The open side of a small greased gearbox needs closing, and the closure must carry the outer ends of its shaft and pins. Measure from the wheel axis, with z outward. The case's rim lies at z = 10.2, with a tongue 0.7 mm thick and 0.8 mm high inside a 1.5 mm wall. The gear room is a belt round circles of radius 13.2 at (0, 0), 9.9 at (6.7, 15.4) and (-5.2, 14.3), and 2.6 at (-23, 13.3). Bosses for 2.2 mm screws stand at (-20.5, -0.9) and (19.4, 7.8). A 9 mm bush for the 6 mm shaft takes z = 14 to 18. The two 2 mm gear pins, at the second and third circles, end at z = 14.9; their gears end at z = 11.1 and 13.7. A pressed-on pinion at (-16.9, 13.3) ends at z = 7 and must not creep off. The body's wall starts at z = 16.8, with a 13.4 mm slot on the axis. The bush sees up to 18 N. Make 20,000 a year.

Here alignment matters more than strength, so the lid is an ABS moulding that locates itself on the case. A groove 0.1 mm wider than the tongue runs round the rim, and two ears take the screws.

The roof is 2 mm thick and its outside lies at z = 16, clear of the body's wall. Only the bush's boss, 12.4 mm across, passes through the slot. A shoulder beyond the bush stops it from moving outward.

The pins enter blind 2.1 mm holes, a slip fit, so the lid drops on over both. The holes stop 0.8 mm short of the outside, which keeps grease in. They leave only 0.3 mm beyond the pins, though, and ISO 2338 lets a 14 mm pin be 0.5 mm longer or shorter. The longest would hold the lid 0.2 mm off the rim, and the shortest would enter the roof by only 0.4 mm, so the designer of the case, into which the pins are pressed, is asked to order them at 14 to 14.2 mm long. The longest then stops 0.1 mm short of the hole's end, and the shortest enters the roof by 0.9 mm.

Three faces limit end play. The roof at z = 14 and a boss down to 11.4 each leave 0.3 mm above a gear. A slender peg reaches down to z = 7.5 and keeps the pinion on its shaft. All features draw along the axis, so no slides are needed.

CAD program (build123d, mm):

```python
"""Gear lid."""

from math import acos, atan2, cos, degrees, dist, radians, sin, tan
from build123d import *

DRAFT = 0.6
SIDES = (1, -1)  # toward +x, toward -x
CLEAR_22 = 2.5
BOSS_22 = 4.8
CASE_WALL = 1.5
CASE_H = 10.2
LID_ROOM = 14
LID_H = 16
EAR_T = 2.8
TONGUE_T = 0.7
TONGUE_H = 0.8
TONGUE_PLAY = 0.1
MODULE = 0.6
SHIFT = 0.45
MOTOR_TEETH, WHEEL_TEETH, PINION_TEETH, OUTPUT_TEETH = 9, 30, 10, 40
GEAR_Z = 3.4
GEAR_STEP = 2.6
CLUSTER_L = 5.1
GEAR_ROOM = 0.6
OUTPUT_SPREAD = 0.25
MOTOR_PINION_Z, MOTOR_PINION_L = 3, 4
PIN_D, PIN_L, PIN_Z, PIN_BOSS_D = 2, 14, 0.9, 4.3  # ISO 2338, but 14 to 14.2 long; shut in between case and lid
PIN_A_ANGLE, PIN_B_ANGLE, MOTOR_ANGLE = 110, 5, 185
LID_EARS = [(-20.5, -0.9, 37.5), (19.4, 7.8, 166)]  # x, y, the way to the wall
MOTOR_SCREWS = 12.3
MOTOR_SHAFT_D = 2
BUSH_D = 9
BUSH_L = 4
BUSH_BOSS_D = 12.6
SHOULDER_D, SHOULDER_T = 6.6, 1.2  # each bush is shut in between its shoulder and the shaft's collar


def polar(r, angle, centre=(0, 0)):
    return centre[0] + r * cos(radians(angle)), centre[1] + r * sin(radians(angle))


def lean(height, draft=DRAFT):
    return abs(height) * tan(radians(draft))


PIN_A = polar(MODULE * (OUTPUT_TEETH + PINION_TEETH) / 2 + OUTPUT_SPREAD, PIN_A_ANGLE)
PIN_B = polar(MODULE * (WHEEL_TEETH + PINION_TEETH) / 2, PIN_B_ANGLE, PIN_A)
MOTOR_AT = polar(MODULE * (WHEEL_TEETH + MOTOR_TEETH) / 2, MOTOR_ANGLE, PIN_A)
MOTOR_SCREWS_AT = [(MOTOR_AT[0] + s * MOTOR_SCREWS / 2, MOTOR_AT[1]) for s in SIDES]
UP = (Align.CENTER, Align.CENTER, Align.MIN)
CUT = Mode.SUBTRACT


def peg(d, root, tip, mode=Mode.ADD, draft=DRAFT):
    """A drafted boss or cored hole from z = root to z = tip, d across at its tip."""
    radii = (d / 2 + lean(tip - root, draft), d / 2)
    with Locations((0, 0, min(root, tip))):
        Cone(*(radii if tip > root else radii[::-1]), abs(tip - root), align=UP, mode=mode)


def bore(d, z0, z1, mode=CUT):
    """A plain cylinder from z0 up to z1."""
    with Locations((0, 0, z0)):
        Cylinder(d / 2, z1 - z0, align=UP, mode=mode)


def lead_in(d, z, way, size=0.3):
    """Chamfers the mouth, at z, of a hole that runs up (1) or down (-1) from there."""
    peg(d - 0.1, z, z + way * (size + 0.05), CUT, 45)


def pad(x0, x1, y0, y1, root, tip, radius=0, draft=DRAFT):
    """A drafted block from z = root to z = tip, with these edges at its tip."""
    grown = lean(tip - root, draft)
    with BuildPart() as block:
        for z, g in ((root, grown), (tip, 0)):
            with BuildSketch(Plane.XY.offset(z)), Locations(((x0 + x1) / 2, (y0 + y1) / 2)):
                size = (abs(x1 - x0) + 2 * g, abs(y1 - y0) + 2 * g)
                RectangleRounded(*size, radius + g) if radius else Rectangle(*size)
        loft(ruled=True)
    return block.part


def tip_r(teeth, shift):
    return MODULE * (teeth / 2 + 1 + shift)


def belt(circles, grown=0):
    """The outline of a belt round these circles, which are listed anticlockwise as centre and radius."""
    pairs = list(zip(circles, circles[1:] + circles[:1]))
    normals = [degrees(atan2(b[1] - a[1], b[0] - a[0]) - acos(round((ra - rb) / dist(a, b), 12))) for (a, ra), (b, rb) in pairs]
    with BuildSketch() as outline:
        with BuildLine():
            for k, ((a, ra), (b, rb)) in enumerate(pairs):
                CenterArc(a, ra + grown, normals[k - 1], (normals[k] - normals[k - 1]) % 360)
                if dist(a, b) > abs(ra - rb) + 0.01:
                    Line(polar(ra + grown, normals[k], a), polar(rb + grown, normals[k], b))
        make_face()
    return outline.sketch


def case_outline(grown):
    """The room of the gears and of the motor's screws."""
    wheel = tip_r(WHEEL_TEETH, -SHIFT) + GEAR_ROOM
    return belt([((0, 0), tip_r(OUTPUT_TEETH, 0) + GEAR_ROOM), (PIN_B, wheel), (PIN_A, wheel), (MOTOR_SCREWS_AT[1], 2.6)], grown)


def case_block(grown, root, tip):
    with BuildPart() as block:
        loft([Pos(0, 0, root) * case_outline(grown + lean(tip - root)), Pos(0, 0, tip) * case_outline(grown)], ruled=True)
    return block.part


with BuildPart() as lid:
    add(case_block(CASE_WALL - lean(LID_H - CASE_H), CASE_H, LID_H))
    for x, y, way in LID_EARS:
        with Locations(Location((x, y, 0), way)):
            add(pad(-BOSS_22 / 2, 3, -BOSS_22 / 2, BOSS_22 / 2, CASE_H, CASE_H + EAR_T, 2.2))
            bore(CLEAR_22, CASE_H, CASE_H + EAR_T)
    peg(BUSH_BOSS_D - 0.2, LID_H, LID_ROOM + BUSH_L + SHOULDER_T)
    add(case_block(-lean(LID_ROOM - CASE_H), CASE_H, LID_ROOM), mode=CUT)
    add(case_block(TONGUE_T + TONGUE_PLAY, CASE_H, CASE_H + TONGUE_H + TONGUE_PLAY), mode=CUT)
    with Locations(PIN_B):
        peg(PIN_BOSS_D, LID_ROOM, GEAR_Z + GEAR_STEP + CLUSTER_L + 0.3, draft=1.5)
    with Locations(MOTOR_AT):  # keeps the pinion on the motor's shaft
        peg(MOTOR_SHAFT_D + 0.6, LID_ROOM, MOTOR_PINION_Z + MOTOR_PINION_L + 0.5, draft=1)
    with Locations(PIN_A, PIN_B):
        bore(PIN_D + 0.1, CASE_H, PIN_Z + PIN_L + 0.3)
    bore(BUSH_D - 0.08, LID_ROOM, LID_ROOM + BUSH_L)
    lead_in(BUSH_D, LID_ROOM, 1, 0.4)
    peg(BUSH_D - 0.08, LID_ROOM, LID_ROOM + 1.2, CUT, 3)
    peg(SHOULDER_D, LID_ROOM + BUSH_L, LID_ROOM + BUSH_L + SHOULDER_T, CUT, 3)

result = lid.part
```
